On the sloping nose of a firefighting robot, each headlamp needs a housing that covers its body from above and from both sides. Take the lamp's centre on its mounting face as datum, with its axis level. The nose plate, 2 mm mild steel, passes 43 below the datum and rises toward the back at 38 degrees. The lamp's flange, 78 across, stands in front of that face, and its body, 52 across, reaches 34 back. Its lower rear edge dips into an opening in the nose plate, 64 wide and from 14 to 76 behind the datum, through which the lamp's cable enters the hull. It is screwed to a 4 mm steel plate, 89 wide, which closes the housing's front and is joined to it. A deck edge begins 120 behind the datum. Spray, heat and knocks from rubble are normal, and water must not enter the hull here. The yearly need is 120.

Roof and both sides come from one piece of 1.5 mm S235, laser cut and bent twice, so the only seams are those to the nose and the front plate. Mild steel welds directly to both. A deep-drawn cup would need a tool that 120 a year don't pay for.

The hood is 92 wide outside, which leaves 89 inside for the plate, so the plate reaches 5.5 past the lamp's flange on each side. Its top lies 44 above the lamp's centre. The sides are cut to the 38 degree slope, so they taper from 87 high in front to almost nothing 107 further back. There the roof's underside is still 1.5 above the nose plate, a gap that the weld closes. The hood ends 13 short of the deck's edge.

The part in FreeCAD (millimetres):

```python
"""Lamp hood. The lamp's centre on its mounting face lies at (0, -560, 356); the front is toward -y, and z points up."""

import FreeCAD as App
import Part
from FreeCAD import Vector
from math import atan2, tan

NOSE_Y = -608
NOSE_Z = 275
BROW_Y = -444
GLACIS_TOP_Z = 404
GLACIS = atan2(GLACIS_TOP_Z - NOSE_Z, BROW_Y - NOSE_Y)
LAMP_Y = -560
LAMP_HOOD_W = 92
LAMP_HOOD_Z = 400
LAMP_HOOD_T = 1.5


def rounded_block(x, top, r):
    """A block from the lamp's face back to y = 0, x to each side, with its two long top edges rounded."""
    block = Part.makeBox(2 * x, -LAMP_Y, top - NOSE_Z, Vector(-x, LAMP_Y, NOSE_Z))
    edges = [e for e in block.Edges if e.CenterOfMass.z > top - 0.01 and abs(e.CenterOfMass.x) > x - 0.01]
    return block.makeFillet(r, edges)


def glacis_z(y):
    return NOSE_Z + (y - NOSE_Y) * tan(GLACIS)


x, t = LAMP_HOOD_W / 2, LAMP_HOOD_T
back = NOSE_Y + (LAMP_HOOD_Z - 2 * t - NOSE_Z) / tan(GLACIS)
sheet = rounded_block(x, LAMP_HOOD_Z, 2 * t).cut(rounded_block(x - t, LAMP_HOOD_Z - t, t))

side = [(LAMP_Y, glacis_z(LAMP_Y)), (back, glacis_z(back)), (back, LAMP_HOOD_Z + 1), (LAMP_Y, LAMP_HOOD_Z + 1)]
points = [Vector(-x - 1, y, z) for y, z in side]
above_glacis = Part.Face(Part.makePolygon(points + points[:1])).extrude(Vector(2 * (x + 1), 0, 0))

result = sheet.common(above_glacis)
Part.show(result)
```
